A laboratory vacuum oven seals its window pane straight onto the chamber's front edge, a square lip 229 mm inside and 4 thick, with inner corners of 10 radius and edges rounded by 0.7, that stands 13 proud of a frame with a 243 square opening. The gasket goes on this lip and is replaced by hand; four springs, 14.4 N/mm together, press the flat pane toward it, with 89 N when it is 6 from the lip, which must seal well enough for the pump to take hold, after which the atmosphere presses with 5.3 kN, and if purge gas is left on, the pane can move 2.8 forward and must let it out below 0.1 bar. A tray 200 wide has to pass, the door's liner leaves 254 square round the seal, and the rubber meets solvent vapour, alcohol and up to about 200 °C; 500 a year, plus spares.

One seal can't suit both 89 N and 5.3 kN, so this one has two. A thin outer edge, tapering from about 1.5 to 0.5 mm in thickness (2 to 0.7 measured along the glass), stands 1 mm higher than the main ridge, meets the pane first and bends under the springs alone. It leans outward, so outside air presses it onto the glass. The ridge, of 2 mm radius, lies over the middle of the lip and is squeezed by 0.8 mm. Under purge pressure the pane leaves the thin edge after 1.8 mm, at 89 + 14.4 x 1.8 = 115 N. On 249 mm square that is 0.02 bar. The groove is 3.5 mm wide on a 4 mm lip and grips without glue. Its inner leg reaches only 2 mm into the chamber, which leaves 225 mm for the tray, and the outer skirt ends 4 mm before the frame. Silicone stands the heat, but swells in some solvents. It is compression moulded, with the parting lines off both sealing faces, and post-cured, in a grade rated for 230 °C.

CAD program (CadQuery, mm):

```python
"""Gasket. Straddles the chamber's lip, which is z = 0. A feather edge seals on the pane under the springs alone, so that the pump can take hold;
the atmosphere then presses the pane onto the ridge. Overpressure lifts the pane clear of the feather edge."""

import cadquery as cq

ROOM = 229
WALL = 4
WALL_R = 10
SHELL = ROOM + 2 * WALL
LIP_R = 0.7
GASKET_LEG, GASKET_GRIP = 2, 4  # inside the chamber
GASKET_COLLAR = 4
GASKET_SKIRT = 9
GASKET_WEB = 4.8
GASKET_RIDGE = 2
FEATHER_HEIGHT, FEATHER_FLARE, FEATHER_ROOT, FEATHER_TIP = 7.8, 2, 2, 0.7

inner, outer, middle, pinch = ROOM / 2, SHELL / 2, (ROOM + WALL) / 2, 0.25
bore, rim = inner - GASKET_LEG, outer + GASKET_COLLAR
straight = ROOM / 2 - WALL_R

lip = (
    cq.Workplane("XY")
    .moveTo(inner, 0)
    .lineTo(inner, straight)
    .tangentArcPoint((straight, inner), relative=False)
    .lineTo(-straight, inner)
    .tangentArcPoint((-inner, straight), relative=False)
    .lineTo(-inner, -straight)
    .tangentArcPoint((-straight, -inner), relative=False)
    .lineTo(straight, -inner)
    .tangentArcPoint((inner, -straight), relative=False)
    .close()
)

profile = (
    cq.Sketch()
    .polygon([
        (bore, -GASKET_GRIP),
        (inner + pinch, -GASKET_GRIP),
        (inner + pinch, 0),
        (outer - pinch, 0),
        (outer - pinch, -GASKET_SKIRT),
        (rim, -GASKET_SKIRT),
        (rim, GASKET_WEB),
        (rim + FEATHER_FLARE, FEATHER_HEIGHT),
        (rim + FEATHER_FLARE - FEATHER_TIP, FEATHER_HEIGHT),
        (rim - FEATHER_ROOT, GASKET_WEB),
        (bore, GASKET_WEB),
        (bore, -GASKET_GRIP),
    ])
    .vertices(cq.NearestToPointSelector((inner + pinch, 0, 0))).fillet(LIP_R).reset()
    .vertices(cq.NearestToPointSelector((outer - pinch, 0, 0))).fillet(LIP_R).reset()
    .vertices(cq.NearestToPointSelector((rim, GASKET_WEB, 0))).fillet(2).reset()
    .vertices(cq.NearestToPointSelector((bore, GASKET_WEB, 0))).fillet(1).reset()
    .push([(middle, GASKET_WEB)]).circle(GASKET_RIDGE).reset()
    .clean()
)

result = cq.Workplane("XZ").placeSketch(profile).sweep(lip, transition="transformed")
```
